On an omnidirectional robot wheel, fifteen small rollers turn on loose 2 × 6 mm pins that lie flush in the hub's outer face, and this cover has to keep them there, against about 5 N outwards if a roller jams. The hub is 46 mm across; its roller slots are 3.7 mm wide and run out from a radius of 13.2 mm, the pins cross them at a radius of 20.5 mm, and five M2 threads lie inside the ring of slots on a 19 mm circle, each midway between two slots. In the middle an 11 mm bearing ends flush with the hub's face and must also be kept in, while its 6.9 mm inner ring and a 6.5 mm washer boss stay free and a 12 mm washer stands 2.3 mm above the face; 32 covers a year run on dusty carpet.

The cover repeats the hub's outline, 46 mm across with fifteen 3.7 mm slots, so that the rollers pass through and a tooth lies over each pin end. I mill it from 2 mm 7075, which leaves 0.3 mm under the washer.

A jammed roller loads two teeth with 2.5 N each, 5.8 mm from their narrowest place, which is 2.6 mm wide. That is 14.5 N mm, or 8.4 MPa.

The bore is 9.6 mm. It laps the bearing's outer ring by 0.7 mm all round and stays clear of the inner ring and the washer's boss. Five M2 screws are countersunk flush. Their 4.5 mm heads end 2 mm short of the slots.

The model, in CadQuery:

```python
"""Wheel cover."""

from math import cos, radians, sin
import cadquery as cq

CLEAR = {1.6: 1.8, 2: 2.4, 2.5: 2.9, 3: 3.4}  # clearance holes
SUNK_HEAD = 2.24  # ISO 10642: head diameter over thread diameter
HUB_D = 46
COVER_T = 2
HUB_LIP_D = 9.6
COVER_PCD = 19
WHEEL_SCREWS = 5
ROLLERS = 15
SLOT_W = 3.7
SLOT_R = 13.2
TOOTH_ANGLE = 180 / ROLLERS


def polar(r, angle):
    return r * cos(radians(angle)), r * sin(radians(angle))


def ring_of(diameter, count, start=0):
    return [polar(diameter / 2, start + 360 / count * k) for k in range(count)]


COVER_HOLES = ring_of(COVER_PCD, WHEEL_SCREWS, TOOTH_ANGLE)


def roller_slots():
    return (
        cq.Workplane("XY")
        .polarArray(SLOT_R + HUB_D / 4, 0, 360, ROLLERS)
        .slot2D(HUB_D / 2, SLOT_W)
        .extrude(COVER_T)
    )


slots = roller_slots()
cover = (
    cq.Workplane("XY")
    .circle(HUB_D / 2)
    .circle(HUB_LIP_D / 2)
    .extrude(COVER_T)
    .cut(slots)
    .faces(">Z")
    .workplane(origin=(0, 0, COVER_T))
    .pushPoints(COVER_HOLES)
    .cskHole(CLEAR[2], 2 * SUNK_HEAD, 90)
)

result = cover
```
